- The joint housing of an underwater arm has a service opening, through which a screw with a 14.6 mm head is fitted. This part shuts it.
- Datum: the flat seat round the opening, 0.5 mm below the housing's outside, in a recess 23.2 mm across.
- The opening is threaded M16 × 0.5 and is 2.5 mm deep from the seat. Wires pass in the chamber beyond.
- The seat holds an O-ring, 18 mm bore and 1 mm cord, in a groove 18 to 21 mm across and 0.75 mm deep.
- Sea outside at 3 MPa, vacuum inside. The housing is anodised 6061 aluminium.
- It must come out again with a two-pin spanner.
- 600 a year.

Pressure always pushes this plug inward, with at most 3 MPa on a 20 mm circle, or 940 N. So the seat carries the load, and the thread only holds the O-ring squeezed by 0.25 mm. Three turns, 1.5 mm long, are enough, after an undercut that lets the head seat fully.

I turn it from 6061-T6 and anodise it to match the housing. The head is 23 mm across, to cover the groove, and 1 mm thick, so it stands 0.5 mm proud. The body ends level with the chamber and keeps clear of the wires.

Two 2 mm holes, 10 mm apart and 1.5 mm deep, take the spanner and stay blind. The plug is 3.5 mm thick, with 2 mm left under the holes. Even a disc 2 mm thick all over would see only 1.24 × 3 × 9² / 2² = 75 MPa.

The part in CadQuery (millimetres):

```python
"""Tail plug. The housing's seat is at z = -19; the sea lies toward -z and the chamber toward +z."""

import cadquery as cq

CHAMBER_Z = -16.5
SPANNER_D = 2
SPANNER_DEPTH = 1.5
COVER_M = 16
COVER_PITCH = 0.5
COVER_HEAD = (23, 1)
COVER_SEAT = -19
COVER_HOLES = [(-5, 0), (5, 0)]
COVER_THREAD = (COVER_SEAT + 2 * COVER_PITCH, CHAMBER_Z)

plug = (
    cq.Workplane("XY", origin=(0, 0, COVER_SEAT - COVER_HEAD[1]))
    .circle(COVER_HEAD[0] / 2)
    .extrude(COVER_HEAD[1])
    .faces("<Z").edges().chamfer(0.4)
    .faces(">Z").workplane()
    .circle((COVER_M - 0.7) / 2)
    .extrude(COVER_THREAD[0] - COVER_SEAT)
    .faces(">Z").workplane()
    .circle(COVER_M / 2)
    .extrude(COVER_THREAD[1] - COVER_THREAD[0])
    .faces(">Z").edges().chamfer(0.3)
    .faces("<Z").workplane()
    .pushPoints(COVER_HOLES)
    .hole(SPANNER_D, SPANNER_DEPTH)
)

result = plug
```
